Four of these hang a stabilised camera unit of about 18 g under the nose deck of a small drone and keep the rotors' shake out of the picture. The rotors turn at 8,150 rpm in hover, or 136 Hz; the unit should bounce at about a quarter of that.

Datum: the underside of the lower plate. That plate belongs to the camera unit, is 1.21 mm thick and has 3.2 mm holes. The deck above it runs from 5.5 to 6.6 mm up and has 6.8 mm holes on the same axes, in a rectangle of 27 x 26 mm. The part must hold on to both plates by itself, go in by hand, and stay soft from 0 to 40 °C. In an 8 g landing each one carries about 0.35 N. We need 400,000 a year.

A quarter of 136 Hz is 34 Hz. For 18 g that means 0.8 N/mm in all, or 0.2 N/mm each. A solid post in a 4.3 mm gap would be far too stiff, so I make a hollow, squat ball, 9 mm across with a 0.55 mm wall, in silicone of 30 Shore A. The stiffness is still to be measured.

Each end has a neck the size of its hole and a head 0.6 mm larger in radius, which is pulled through and snaps behind the plate. There are no screws, so no hard path for the shake.

The upper neck is 6.8 mm wide and open, with a 5.7 mm throat. The mould's core is 7.9 mm across inside the ball and strips out there by stretching the rubber by about 40%. The lower neck has a 1.8 mm bore.

CAD program (CadQuery, mm):

```python
"""Damper. A hollow ball of 30 Shore A, with its heads pulled through the lower plate (the bracket) and the nose deck; its core strips out through the wide mouth.
At 0.2 N/mm each, the camera unit bounces at about 34 Hz, a quarter of the rotors' speed in hover."""

import math
import cadquery as cq

WALL = 1.1
NOSE_DECK_Z = 40.5
SHEET = 1.21
BRACKET_Z = 35
DAMPER_HOLE = 3.2
DAMPER_MOUTH = 6.8
DAMPER_D, DAMPER_WALL = 9, 0.55


def outline(points):
    """A closed wire on the XZ plane through the corners (x, z) or (x, z, radius); the first corner is sharp."""
    wire = cq.Workplane("XZ").moveTo(*points[0])
    for before, p, after in zip(points, points[1:], [*points[2:], points[0]]):
        if len(p) == 2:
            wire = wire.lineTo(*p)
            continue
        here, radius = cq.Vector(*p[:2]), p[2]
        come = (here - cq.Vector(*before[:2])).normalized()
        go = (cq.Vector(*after[:2]) - here).normalized()
        turn = come.getAngle(go)
        reach = radius * math.tan(turn / 2)
        start, end = here - come * reach, here + go * reach
        middle = here + (go - come).normalized() * (radius / math.cos(turn / 2) - radius)
        wire = wire.lineTo(start.x, start.y).threePointArc((middle.x, middle.y), (end.x, end.y))
    return wire.close()


def turned(profile):
    """Revolves a profile of (radius, z) about the z axis."""
    return outline(profile).revolve(360, (0, 0, 0), (0, 1, 0))


def damper_skins():
    """The outside and the inside of a damper as (radius, z), from the bottom up; z = 0 is the bracket's underside."""
    low, high, ball, neck, mouth = SHEET, NOSE_DECK_Z - BRACKET_Z, DAMPER_D / 2, DAMPER_HOLE / 2, DAMPER_MOUTH / 2
    top, bore, throat = high + WALL + 0.9, neck - 0.7, mouth - DAMPER_WALL
    outside = [(neck, -0.9), (neck + 0.6, -0.3), (neck + 0.6, 0), (neck, 0), (neck, low), (neck + 0.6, low), (neck + 0.6, low + 0.4), (ball, low + 0.8, 1.3), (ball, high - 0.7, 1.3),
               (mouth + 0.4, high - 0.35), (mouth + 0.4, high), (mouth, high), (mouth, high + WALL), (mouth + 0.6, high + WALL), (mouth + 0.6, high + WALL + 0.4), (mouth, top)]
    inside = [(bore, -0.9), (bore, low + 0.75), (ball - DAMPER_WALL, low + 1.27, 0.75), (ball - DAMPER_WALL, high - 1.05, 0.75), (throat, high - 0.55), (throat, top)]
    return outside, inside


outside, inside = damper_skins()
result = turned([*outside, *inside[::-1]])
```
